Three of these links carry an orbiting platform and keep it from turning, so 3,000 are needed a year, all with the same throw. Each joins two 608 bearings (bore 8 mm, width 7 mm, inner ring 12.5 mm across): one in a fixed tower, from 7 mm below the tower's top up to it, and one in the platform, from 4 to 11 mm above the tower's top. The platform must travel a circle of 2 mm diameter at up to 1,500 rpm. An M4 x 6 screw with a washer 12 mm across and 1 mm thick clamps each inner ring, and the link must be held still while these are tightened. Each link carries 13 to 67 N downward, changing once a turn.

Equal throw matters most, because three unequal links would bind. Each is turned from free-cutting steel bar: one end on centre, the other in soft jaws bored 1 mm off centre, so every piece takes its throw from the same jaws.

The journals are 7.99 mm across, an easy fit in the 8 mm bores. They are 6.8 mm long, 0.2 mm less than the bearing, so the washer clamps the ring and not the journal's end. Between them a collar, 12 mm across and 4 mm high, sets the gap and touches only the inner rings. Its two halves are offset with their journals.

Flats 10 mm apart lie parallel to the offset, so one spanner grips both halves. It must be a thin one, 3.5 mm at most: with both bearings on, only the collar's 4 mm is free between them, and a common 10 mm spanner is thicker. The M4 holes are 8 mm deep for 4.8 mm of screw. Their drill points just meet inside the collar, which is the thickest place, and the screws end well short of it.

The model, in CadQuery:

```python
"""Crank. Idler crank: the lower journal stands in the tower, the upper one carries the platform."""

import math
import cadquery as cq

THROW = 1
JOURNAL_D, JOURNAL_L, COLLAR_D, COLLAR_H, COLLAR_AF, CRANK_TAP = 7.99, 6.8, 12, 4, 10, 8


def tan(degrees):
    return math.tan(math.radians(degrees))


def turned(*outline):
    """A solid of revolution about Z through (radius, height) points."""
    return cq.Workplane("XZ").polyline(outline).close().revolve(360, (0, 0, 0), (0, 1, 0))


def drilled(d, depth):
    """A blind hole from z = 0 down, with the drill's point."""
    return turned((0, 0), (0, -depth - d / 2 / tan(59)), (d / 2, -depth), (d / 2, 0))


lower = (
    cq.Workplane("XY")
    .circle(COLLAR_D / 2).extrude(COLLAR_H / 2)
    .faces("<Z").workplane()
    .circle(JOURNAL_D / 2).extrude(JOURNAL_L)
)
upper = (
    cq.Workplane("XY", origin=(0, THROW, COLLAR_H))
    .circle(COLLAR_D / 2).extrude(-COLLAR_H / 2)
    .faces(">Z").workplane()
    .circle(JOURNAL_D / 2).extrude(JOURNAL_L)
)
crank = lower.union(upper).faces("<Z or >Z").edges().chamfer(0.4)
crank = crank.intersect(cq.Workplane("XY").box(COLLAR_AF, 2 * COLLAR_D, 4 * JOURNAL_L))  # flats for a spanner

tap = drilled(4, CRANK_TAP)
crank = crank.cut(tap.translate((0, THROW, COLLAR_H + JOURNAL_L)))
crank = crank.cut(tap.rotate((0, 0, 0), (1, 0, 0), 180).translate((0, 0, -JOURNAL_L)))

result = crank
```
